This rod joins an air gripper's rear piston to its two jaws. Heights are from the body's rear end, jaws open.

- Rear piston: M12 x 1 female thread from 13.0 to 25.5, then a 14 mm counterbore to 28.5. It pulls with 202 N.
- A second piston slides on the rod the opposite way, with a 14.0 mm bore and a 14 x 18 mm lip seal. The seal lies between 35.5 and 38.7 and travels 7.3 mm forward along the rod. It is fitted from the threaded end.
- A cross pin, 2.97 mm with a 5 x 1 mm head, at 58.85 carries two rollers side by side, each 7 mm across and 4.4 long. Two jaw arms, 4 mm thick, reach in from opposite sides to embrace them.
- The opening spring, 7.6 mm outside diameter and 42 long, stands on a seat at 5.5 and pushes the rod forward with 45 to 60 N.
- Make 2,000 a year.

The spring needs 42 mm of length, and most of it fits inside the rod. An 8 mm hole, 34.3 mm deep, guides it and ends at 47.5. The thread relief, 10.5 mm outside and 8 inside, keeps 36 mm². The weakest section is the fork beside the pin's hole, with about 20 mm²: 202 / 20 = 10 MPa.

The running diameter is 13.94 mm, polished for the seal. Stainless 303 turns and polishes well and won't rust under the lip. Between thread and shank a 15° cone, 1.5 mm long, opens the seal gently as it goes on.

The head is a fork with a slot 9 mm wide, which gives two 4.4 mm rollers 0.2 mm of play. The slot is 12.5 mm deep, to 50.35. That leaves 2.85 mm of metal above the spring hole, and keeps the slot over 4 mm from the seal at full travel.

The pin's hole is cross-reamed at 3 mm, with a flat 5.5 mm seat on which its head bears squarely.

CAD program (FreeCAD, mm):

```python
"""Piston rod, threaded end down. Its z = 0 lies 13.2 mm forward of the body's rear end."""

import FreeCAD as App
import Part
from FreeCAD import Vector
from math import radians, tan

OPEN_ANGLE = 15
PIVOT_X = 12.5
PIVOT_Z = 55.5
RING_Z = 1.8
RING_T = 1.2
CAP_FLOOR = 2.5
EDGE = 0.3  # lead-in chamfer on turned pieces
PISTON_B_Z = 13
PISTON_B_H = 9.5
PISTON_HUB_H = 6
ROD_D = 14
ROD_PLAY = 0.06
ROD_THREAD_D = 12  # M12 x 1
ROD_THREAD_L = 12.3  # with its relief
ROD_RELIEF_D = 10.5
ROD_RELIEF_W = 1.6
ROD_PILOT_L = 3  # with its cone
ROD_CONE_L = 1.5  # leads the rod seal on from the threaded end
ROD_CONE_ANGLE = 15
THREAD_CHAMFER = 0.7
ROD_HEAD = 4  # above the centre pin
ROD_TOP_CHAMFER = 0.4
ROD_SLOT_W = 9
ROD_SLOT_DEPTH = 12.5
CENTRE_PIN_D = 3
PIN_SEAT_D = 5.5
PIN_SEAT_Y = 6
SPRING_FITTED = 42
SPRING_HOLE_D = 8
CENTRE_Z = PIVOT_Z + PIVOT_X * tan(radians(OPEN_ANGLE))
PISTON_B_L = PISTON_B_H + PISTON_HUB_H
BUMPER_Z = PISTON_B_Z + PISTON_B_L
ROD_Z = BUMPER_Z - ROD_PILOT_L - ROD_THREAD_L
ROD_CONE_D = ROD_D - ROD_PLAY - 2 * ROD_CONE_L * tan(radians(ROD_CONE_ANGLE))
ROD_L = round(CENTRE_Z + ROD_HEAD - ROD_Z, 2)
CAP_Z = RING_Z + RING_T
SPRING_Z = CAP_Z + CAP_FLOOR
ROD_HOLE_DEPTH = SPRING_Z + SPRING_FITTED - ROD_Z


d = ROD_D - ROD_PLAY

# Turned body: half section as (radius, z), revolved about the z axis
section = [
    (0, ROD_HOLE_DEPTH),
    (SPRING_HOLE_D / 2, ROD_HOLE_DEPTH),
    (SPRING_HOLE_D / 2, EDGE),
    (SPRING_HOLE_D / 2 + EDGE, 0),
    (ROD_THREAD_D / 2 - THREAD_CHAMFER, 0),
    (ROD_THREAD_D / 2, THREAD_CHAMFER),
    (ROD_THREAD_D / 2, ROD_THREAD_L - ROD_RELIEF_W),
    (ROD_RELIEF_D / 2, ROD_THREAD_L - ROD_RELIEF_W),
    (ROD_RELIEF_D / 2, ROD_THREAD_L),
    (ROD_CONE_D / 2, ROD_THREAD_L),
    (d / 2, ROD_THREAD_L + ROD_CONE_L),
    (d / 2, ROD_L - ROD_TOP_CHAMFER),
    (d / 2 - ROD_TOP_CHAMFER, ROD_L),
    (0, ROD_L),
]
points = [Vector(r, 0, z) for r, z in section]
rod = Part.Face(Part.makePolygon(points + points[:1])).revolve(Vector(0, 0, 0), Vector(0, 0, 1), 360)

# Fork, with a lead-in for the rollers, the centre pin's hole and the seat of its head
fork = [
    (-ROD_SLOT_W / 2, ROD_L - ROD_SLOT_DEPTH),
    (ROD_SLOT_W / 2, ROD_L - ROD_SLOT_DEPTH),
    (ROD_SLOT_W / 2, ROD_L - EDGE),
    (ROD_SLOT_W / 2 + EDGE, ROD_L),
    (-ROD_SLOT_W / 2 - EDGE, ROD_L),
    (-ROD_SLOT_W / 2, ROD_L - EDGE),
]
points = [Vector(-ROD_D / 2, y, z) for y, z in fork]
slot = Part.Face(Part.makePolygon(points + points[:1])).extrude(Vector(ROD_D, 0, 0))
pin_start = Vector(0, ROD_D / 2, ROD_L - ROD_HEAD)
pin_hole = Part.makeCylinder(CENTRE_PIN_D / 2, ROD_D, pin_start, Vector(0, -1, 0))
pin_seat = Part.makeCylinder(PIN_SEAT_D / 2, ROD_D / 2 - PIN_SEAT_Y, pin_start, Vector(0, -1, 0))
rod = rod.cut(slot).cut(pin_hole).cut(pin_seat)

result = rod.removeSplitter()
Part.show(result)
```
